In a crate gripper, a sliding jaw has two legs below and an upright plate above, which is pulled along guide rods. This part joins them. Datum: x = 0 at the upright's crate-side face, positive away from the crate; y = 0 midway between the legs; z = 0 at the legs' top.

- Legs: 25 mm square steel tubes, corners R5, at x −30 to −5 and y 60 to 85 on both sides.
- Stiffeners: 6 mm steel plates along the legs' inner sides, y 54 to 60, x −25 to 10, top at z = 0.
- Upright: steel, x 0 to 10, 167 wide; its foot can follow this part's height.
- Load: the crate pushes the legs outward with 900 N, 253 mm below z = 0, for 500,000 cycles.
- Room: x −32 to 24, z up to 22.
- Ten a year, in a wet packing hall.

The load bends the joint with 900 x 253 = 228 N m, and the legs stand beside the upright, not under it. The moment therefore has to cross this part. I cut it by laser from 15 mm S355 and weld it to its neighbours.

Two arms, each 36.5 mm wide, reach back over the legs and stiffeners. Without any help from the stiffeners they see 228,000 / 2,737 = 83 MPa. In 10 mm plate that would be 187 MPa, too much beside a weld for 500,000 cycles.

Between the arms the plate carries nothing but the upright, so a bay 94 mm wide is cut out, with 15 mm radii at its roots. The strip that stays has 7 mm on both sides of the upright for the weld beads.

The inner edge is flush with the legs. Across y the part is 1.5 mm narrower than the legs on each side, which leaves a step for the weld.

The part in CadQuery (millimetres):

```python
"""Jaw cap. Welded onto both legs and their gussets, through the legs' whole wall on the crate's side; it carries the yoke."""

import cadquery as cq

PLATE_T = 10
JAW_W = 170
LEG = 25
LEG_WALL = 2.5
LEG_OUT = 297
LEG_GAP = JAW_W - 2 * LEG
JAW_CAP_T = 15
YOKE_IN = 302
WELD_STEP, WELD_LAND = 1.5, 7  # for corner welds and beside fillets
YOKE_W = JAW_W - 2 * WELD_STEP
JAW_T = 6


def span(x0, x1, y0, y1):
    """A block of the cap's thickness between its edges."""
    return (
        cq.Workplane("XY")
        .center((x0 + x1) / 2, (y0 + y1) / 2)
        .rect(x1 - x0, y1 - y0)
        .extrude(JAW_CAP_T)
    )


cap = span(LEG_OUT - LEG - YOKE_IN, PLATE_T + WELD_LAND, -YOKE_W / 2, YOKE_W / 2)
bay = LEG_GAP / 2 - JAW_T - WELD_LAND
cap = cap.cut(span(-YOKE_W, -WELD_LAND, -bay, bay).edges("|Z").fillet(15))
cap = cap.faces("<X or >X").edges("|Z").fillet(2 * LEG_WALL - WELD_STEP)

result = cap
```
